Two leads enter a servo motor through a window in its rear cap. This part covers the window, seals it and grips the leads. The datum is a point on the middle line of the cap's flat pad; y runs rearward.

- The pad is 34 mm wide and runs from y = -22 to 19.
- Window: 13 x 10 mm, centred at y = 2.
- Four M3 threads, 4.5 mm deep, at x = ±11.3, y = ±5.5.
- A nitrile gasket, 1 mm thick, lies on the pad: 19.2 x 21 mm round the window, with ears 5 mm long in y reaching x = ±15. It should be squeezed by a fifth, and no more.
- The leads are 6 mm thick, 7.2 mm apart and 5 mm above the pad, and leave toward -y. They pass through a rubber block, 16.2 wide, 9.6 high and 5 mm long, which must be squeezed onto them and stay put when they are pulled.
- Oil mist; a hot motor.
- 20,000 a year.

Walls, screw seats and a pocket for the rubber block come in one shot if the box is moulded, and glass-filled nylon keeps its stiffness on a hot motor. It is 30 x 21 mm and 11 mm high over its sole.

The pocket is 15.6 mm wide and 9 mm high, 0.6 mm less than the block each way, so tightening the box presses the rubber onto the leads. A 1.2 mm lip in front leaves a mouth of 13.8 x 7.6 mm. The leads pass, but the block can't follow them out.

Four feet, 0.8 mm high, stand beside the gasket and land on the pad. They stop the box when the gasket has lost its fifth, however hard the screws are turned.

The screw heads are sunk into the sloping shoulders. The thick plastic between each pair of screws is cored out. Outer walls and pocket have 1 degree of draft toward the sole, where the mould parts.

CAD program (FreeCAD, mm):

```python
"""Cable box. Its sole lies on z = 0; the leads leave toward -y. Four feet land on the cap beside the gasket and set its squeeze."""

import math
import FreeCAD as App
import Part
from FreeCAD import Vector

BOX_W = 30
BOX_L = 21
BOX_H = 11
BOX_TOP_W = 15
BOX_SIDE_H = 8.5
BOX_SCREW_X, BOX_SCREW_DZ, BOX_SCREW_SEAT, BOX_WALL = 11.3, 5.5, 5.5, 1.8
BOX_ROOM_W = 15.6
BOX_ROOM_H = 9
BOX_CORE_D = 3.2
BOX_FOOT_X = 9.9
GASKET_W, GASKET_EAR, GASKET_T, GASKET_SQUEEZE = 19.2, 5, 1, 0.2
BOX_LIP_T, BOX_MOUTH_W, BOX_MOUTH_H = 1.2, 13.8, 7.6  # the lip keeps the grommet in when the leads are pulled


def tan(degrees):
    return math.tan(math.radians(degrees))


def rounded_rectangle(width, length, radius, y=0, z=0):
    """A closed wire around (0, y) at height z."""
    arcs, edges = [], []
    for s, t, start in ((1, -1, 270), (1, 1, 0), (-1, 1, 90), (-1, -1, 180)):
        centre = Vector(s * (width / 2 - radius), y + t * (length / 2 - radius), z)
        arcs.append(Part.makeCircle(radius, centre, Vector(0, 0, 1), start, start + 90))
    for arc, following in zip(arcs, arcs[1:] + arcs[:1]):
        edges += [arc, Part.makeLine(arc.Vertexes[-1].Point, following.Vertexes[0].Point)]
    return Part.Wire(edges)


def tapered_block(width, length, radius, height, y=0):
    """A rounded block from z = 0 whose sides lean in by 1 degree."""
    inset = height * tan(1)
    bottom = rounded_rectangle(width, length, radius, y)
    top = rounded_rectangle(width - 2 * inset, length - 2 * inset, radius - inset, y, height)
    return Part.makeLoft([bottom, top], True, True)


def prism_y(points, start, end):
    """A prism along y through corners (x, z)."""
    corners = [Vector(x, start, z) for x, z in points]
    return Part.Face(Part.makePolygon(corners + corners[:1])).extrude(Vector(0, end - start, 0))


BOX_SCREWS = [(s * BOX_SCREW_X, t * BOX_SCREW_DZ) for s in (-1, 1) for t in (-1, 1)]


def box_room():
    """The cable box's room, whose front end is the seat of the grommet, and the mouth for the leads."""
    room = tapered_block(BOX_ROOM_W, BOX_L - BOX_LIP_T - BOX_WALL, 0.5, BOX_ROOM_H, (BOX_LIP_T - BOX_WALL) / 2)
    low = BOX_MOUTH_W / 2
    high = low - BOX_MOUTH_H * tan(1)
    mouth = prism_y([(-low, 0), (low, 0), (high, BOX_MOUTH_H), (-high, BOX_MOUTH_H)],
                    -BOX_L / 2 - 2 * BOX_LIP_T, -BOX_L / 2 + 2 * BOX_LIP_T)
    return room.fuse(mouth).removeSplitter()


half, lean, foot = BOX_W / 2, BOX_SIDE_H * tan(1), GASKET_T - GASKET_SQUEEZE
room = box_room()

box = tapered_block(BOX_W, BOX_L, 1, BOX_H)

# the roof slopes run on past the side walls
eave_x, eave_z = 2 * (half - lean) - BOX_TOP_W / 2, 2 * BOX_SIDE_H - BOX_H
roof = prism_y([(-eave_x, 0), (eave_x, 0), (eave_x, eave_z), (BOX_TOP_W / 2, BOX_H),
                (-BOX_TOP_W / 2, BOX_H), (-eave_x, eave_z)], -BOX_L, BOX_L)
box = box.common(roof).cut(room)

feet = Part.Face(rounded_rectangle(BOX_W, BOX_L, 1, 0, -foot)).extrude(Vector(0, 0, foot))
gap = GASKET_EAR + 2 * BOX_FOOT_X - GASKET_W
feet = feet.cut(Part.makeBox(2 * BOX_FOOT_X, 2 * BOX_L, 3 * foot, Vector(-BOX_FOOT_X, -BOX_L, -2 * foot)))
feet = feet.cut(Part.makeBox(2 * BOX_W, gap, 3 * foot, Vector(-BOX_W, -gap / 2, -2 * foot)))
box = box.fuse(feet).removeSplitter()

for x, y in BOX_SCREWS:
    box = box.cut(Part.makeCone(2.9, 3, BOX_H - BOX_SCREW_SEAT, Vector(x, y, BOX_SCREW_SEAT)))
    box = box.cut(Part.makeCone(1.7, 1.6, BOX_SCREW_SEAT + foot, Vector(x, y, -foot)))
for x in (-BOX_SCREW_X, BOX_SCREW_X):  # cored out between the screws
    box = box.cut(Part.makeCone(BOX_CORE_D / 2, BOX_CORE_D / 2 - 0.2, BOX_SCREW_SEAT, Vector(x, 0, 0)))

result = box.removeSplitter()
Part.show(result)
```
